- Carries a robot's camera head on the pan servo and holds the tilt servo.
- Datum: pan axis at the top of the pan servo's horn; y to the rear, z up, millimetres.
- Horn: M2 threads at y = 0 and ±7.5.
- The tilt axis runs along x at y = −14, z = 23.5.
- Tilt servo: body 22.8 × 12.2, its shaft 6.1 from one end. M2 ear holes are 27.8 apart, centred on the body. The ears seat 15 below the horn's outer face, which meets the camera hood at x = −22.5.
- On the other side the hood turns on a bearing with a 3 mm bore. Its washer seats at x = 20.5, and an M3 screw comes from outside.
- The hood moves 45° down and 70° up, and its sides are 45 apart inside.
- Stall torque 0.18 N m. Dry rooms. 600 a year.

The hood needs support on both sides, so I make a U: a base on the pan horn and two arms, folded from one 2 mm aluminium sheet.

The hood and servo fix where the arms stand. The ears seat 15 mm inside the horn face, which puts the servo arm's outer face at x = −7.5. The pivot arm's outer face is at x = 20.5. The arms lean forward from a 24 mm deep base to a 12.5 mm radius round the tilt axis.

The servo passes through a 23.3 × 12.7 mm window, 0.5 mm larger than its body, and lies at a 50° lean. Its ear screws go into M2 threads cut in the arm. Two millimetres gives five turns, enough for a 0.18 N m servo, and no nuts are needed between the arms. The pivot's M3 screw is larger, so that arm has a 4.2 mm hole for a clinch nut.

Horn, ear and pivot holes are drilled after bending, which keeps both axes true.

CAD program (build123d, mm):

```python
"""Pan bracket."""

from math import acos, atan2, cos, degrees, radians, sin
from build123d import *

THICK, THIN = 2, 1.5  # sheet of this bracket; sheet of the camera hood
M2_THREAD = 2
M2_CLEAR = 2.4
CLINCH_HOLE = 4.2  # self-clinching nut M3
MICRO_L = 22.8
MICRO_W = 12.2
MICRO_END = 6.1
EAR_PITCH = 27.8
MICRO_TOP = 15
MICRO_HORN_R = 7.5
MICRO_MID = MICRO_END - MICRO_L / 2
EAR_HOLES = [(MICRO_MID + side * EAR_PITCH / 2, 0) for side in (1, -1)]
MICRO_HORN_HOLES = [(0, MICRO_HORN_R), (0, 0), (0, -MICRO_HORN_R)]
MICRO_WINDOW = (MICRO_L + 0.5, MICRO_W + 0.5)
TILT_Y = -14
TILT_Z = 23.5
HOOD_HALF = 24
BEARING_W = 4
BEARING_FLANGE = (11.5, 1)
WASHER_T = 0.5
ARM_R, BASE_HALF, TILT_LEAN = 12.5, 12, 50
PIVOT_ARM_X = HOOD_HALF + BEARING_FLANGE[1] - BEARING_W - WASHER_T
SERVO_ARM_X = MICRO_TOP + THIN - HOOD_HALF
FROM_EDGE = (Align.MIN, Align.CENTER)


def polar(length, angle):
    return Vector(length * cos(radians(angle)), length * sin(radians(angle)))


def fold(plane, at, heading, width, angle, t, relief=()):
    """Adds a bend to the panel on plane, from the line through at, with a relief on the sides named; returns the flange's plane, x leading away from the bend."""
    root = Plane(plane.location * Location((at[0], at[1], 0), heading))
    if relief:
        with BuildSketch(root) as notch:
            Rectangle(3 * t, width + 2 * t, align=FROM_EDGE)
            with Locations(*[(0, side * (width + t) / 2) for side in relief]):
                Circle(t / 2)
        extrude(notch.sketch, amount=t, dir=root.z_dir, mode=Mode.SUBTRACT)
    with BuildSketch(Plane(root.origin, x_dir=root.y_dir, z_dir=root.x_dir)) as section:
        Rectangle(width, t, align=(Align.CENTER, Align.MIN))
    centre = 2 * t if angle > 0 else -t
    revolve(section.sketch, Axis(root.origin + root.z_dir * centre, root.y_dir * (-1 if angle > 0 else 1)), abs(angle))
    return Plane(root.location * Pos(0, 0, centre) * Rot(0, -angle, 0) * Pos(0, 0, -centre))


def outline(*corners):
    """A polygon; a corner given as (x, y, radius) is rounded."""
    corners = [tuple(c) for c in corners]
    Polygon(*[c[:2] for c in corners], align=None)
    for c in corners:
        if len(c) == 3 and c[2]:
            fillet(vertices().sort_by_distance((c[0], c[1], 0))[0], c[2])


def both_sides(*corners):
    """The corners of one half of an outline, followed by their mirror images about x."""
    return [*corners, *[(c[0], -c[1], *c[2:]) for c in corners[::-1] if c[1]]]


def holes(points, d):
    with Locations(*points):
        Circle(d / 2, mode=Mode.SUBTRACT)


def touch(point, centre, radius, side):
    """Where a line from point touches the circle."""
    away = Vector(point) - Vector(centre)
    return Vector(centre) + polar(radius, degrees(atan2(away.Y, away.X) + side * acos(radius / away.length)))


def spots(frame, points):
    """Points of a frame, as seen from above."""
    return [tuple((frame * Pos(*p)).position)[:2] for p in points]


tilt = (TILT_Y, TILT_Z)
rear, front = (BASE_HALF, 2 * THICK), (-BASE_HALF, 2 * THICK)
servo = Pos(*tilt) * Rot(0, 0, 180 - TILT_LEAN)
with BuildPart() as bracket:
    with BuildSketch():
        outline(*both_sides((SERVO_ARM_X + 2 * THICK, BASE_HALF), (PIVOT_ARM_X - 2 * THICK, BASE_HALF)))
        holes(MICRO_HORN_HOLES, M2_CLEAR)
    extrude(amount=THICK)
    for x, side in ((PIVOT_ARM_X, 1), (SERVO_ARM_X, -1)):
        fold(Plane.XY, (x - side * 2 * THICK, 0), 90 - 90 * side, 2 * BASE_HALF, 90, THICK)
        with BuildSketch(Plane.YZ.offset(x)):
            outline(front, rear, touch(rear, tilt, ARM_R, 1), touch(front, tilt, ARM_R, -1))
            with Locations(tilt):
                Circle(ARM_R)
            if side > 0:
                holes([tilt], CLINCH_HOLE)
            else:  # the tilt servo's seat
                with Locations(servo * Pos(MICRO_MID, 0)):
                    Rectangle(*MICRO_WINDOW, mode=Mode.SUBTRACT)
                holes(spots(servo, EAR_HOLES), M2_THREAD)
        extrude(amount=-side * THICK)

result = bracket.part
```
